When a coach tests the electronics of a small robot, the earth clip of the probe needs something to grip. Heights are from the underside of the circuit board that carries this part.

- The board is 1.6 mm thick, with two plated holes of 0.7 mm, 4 mm apart.
- Ends may stick out below by up to 1.5 mm.
- A display lies above the board, its rear edge 2 mm ahead of the holes' centres. The display's own board ends at 9.2 mm, and the clip must get hold above that.
- Nothing may rise above 16 mm.
- It must solder readily. A tug on the clip may bend it but must not crack it.
- Five a year.

A hairpin of tinned copper wire does the job. It solders at once, and soft copper can be bent back after a tug. Steel would be stiffer but harder to solder.

The wire is 0.6 mm, which drops into the 0.7 mm holes. The legs are 4 mm apart to match them, joined by a half circle of 2 mm radius. That leaves 3.4 mm inside for the clip's hook. Two soldered legs also keep the loop from turning, as a single pin might.

It is 15 mm high overall. With 1 mm below the board for solder, the top stands at 14 mm: 4.8 mm above the display's board, where the clip can reach it, and 2 mm under the limit. The wire passes 1.7 mm behind the display's edge. One bend over a pin makes it.

The model, in OpenSCAD:

```openscad
// Probe loop. The legs end at z = 0, which is 1 mm below the underside of the board.

$fn = 96;

LOOP_W = 4;
LOOP_H = 15;
LOOP_WIRE = 0.6;
LOOP_LEG = LOOP_H - (LOOP_W + LOOP_WIRE) / 2;

// Half a ring of wire, with a short straight run at each end into the legs.
module bow() {
    rotate([90, 0, 0])
        rotate_extrude(angle = 180)
            translate([LOOP_W / 2, 0])
                circle(d = LOOP_WIRE);
}

module leg() {
    cylinder(h = LOOP_LEG, d = LOOP_WIRE);
}

union() {
    translate([0, 0, LOOP_LEG])
        bow();
    for (x = [-LOOP_W / 2, LOOP_W / 2])
        translate([x, 0, 0])
            leg();
}
```
